Please design the shaft on which the aiming yoke of a ball thrower turns. z 0 is the yoke's underside, on the pan axis.

**Above:** the yoke is 5 mm steel with a 12.2 mm centre hole and four 5.3 mm holes on a 38 mm circle, for M5 screws from above.

**Below:** the chassis fills z −6 to −10, with a 42 mm hole. Directly under it sits a 3204 bearing, 20 mm bore, z −10 to −30.6. Its inner ring is 30 mm outside with 1 mm corner chamfers. A 25 mm washer and an M6 screw from below must clamp that ring without play.

Recoil is 510 N, level, 128 mm above z 0, once per shot. Movement is slow, ±15°. The surroundings are outdoor air under a cover. We build 6,000 a year.

Recoil bends this shaft most where it enters the bearing: 510 N x 138 mm = 70 N m. On the 20 mm journal that is 90 MPa, so free-cutting steel is strong enough, and it turns cleanly from bar.

A 50 mm flange, 5 mm thick, spreads the moment into the yoke through four tapped M5 holes. It ends 1 mm above the chassis. A 12 mm pilot centres it in the yoke, so the screws do not have to.

Below the flange a 26 mm shoulder passes through the chassis and sits on the inner ring, clear of the outer one. Fillets of 0.8 mm ease the steps, and the one at the journal still fits inside the ring's 1 mm chamfer. The journal stops 0.2 mm short of the ring's lower face, so the washer clamps the ring and not the shaft end. That end is tapped M6, 12 mm deep.

Zinc covers all but the journal, which keeps its turned size.

The model, in build123d:

```python
"""Pan spindle."""

import math
from build123d import *

WALL = 3
TRAY_Z = 58
PLATE = 4
CHASSIS_Z = TRAY_Z + WALL
CHASSIS_TOP = CHASSIS_Z + PLATE
YOKE_Z = CHASSIS_TOP + 6
BEARING = (20, 47, 20.6)
SPINDLE_FLANGE = (50, 5)
SPINDLE_PCD = 38
SPINDLE_SHOULDER = 26


def rod(at, way, d, length):
    return Solid.make_cylinder(d / 2, length, Plane(at, z_dir=way))


Z = Vector(0, 0, 1)


def polar(r, degrees):
    return r * math.cos(math.radians(degrees)), r * math.sin(math.radians(degrees))


def bolt_circle(d):
    return [polar(d / 2, 45 + 90 * k) for k in range(4)]


def outline(corners):
    """A flat shape through corners (u, v) or (u, v, radius)."""
    with BuildSketch() as shape:
        Polygon(*(c[:2] for c in corners), align=None)
        for u, v, *radius in corners:
            if radius:
                fillet(shape.vertices().sort_by_distance((u, v, 0))[0], radius[0])
    return shape.sketch


def pierced(holes, t):
    """Holes (place on a face, direction into the sheet, diameter)."""
    return [rod(Vector(at) - way * 0.5, way, d, t + 1) for at, way, d in holes]


SPINDLE_SEAT = CHASSIS_Z - YOKE_Z
SPINDLE_END, SPINDLE_PILOT, SPINDLE_TAP = SPINDLE_SEAT - BEARING[2] + 0.2, 4, 12
PILOT_D, SPINDLE_FILLET = 12, 0.8
SPINDLE_TAPS = [(Vector(x, y, 0), -Z, 5) for x, y in bolt_circle(SPINDLE_PCD)]

(d, t), r, p = SPINDLE_FLANGE, BEARING[0] / 2, PILOT_D / 2
with BuildPart() as spindle:
    with BuildSketch(Plane.XZ):
        add(outline([(0, SPINDLE_PILOT), (p - 0.5, SPINDLE_PILOT), (p, SPINDLE_PILOT - 0.5), (p, 0), (d / 2, 0), (d / 2, -t), (SPINDLE_SHOULDER / 2, -t, SPINDLE_FILLET),
                     (SPINDLE_SHOULDER / 2, SPINDLE_SEAT), (r, SPINDLE_SEAT, SPINDLE_FILLET), (r, SPINDLE_END + 0.5), (r - 0.5, SPINDLE_END), (3, SPINDLE_END),
                     (3, SPINDLE_END + SPINDLE_TAP), (2.5, SPINDLE_END + SPINDLE_TAP), (2.5, SPINDLE_END + SPINDLE_TAP + 3), (0, SPINDLE_END + SPINDLE_TAP + 4.5)]))
    revolve(axis=Axis.Z)
    add(pierced(SPINDLE_TAPS, t), mode=Mode.SUBTRACT)

result = spindle.part
```
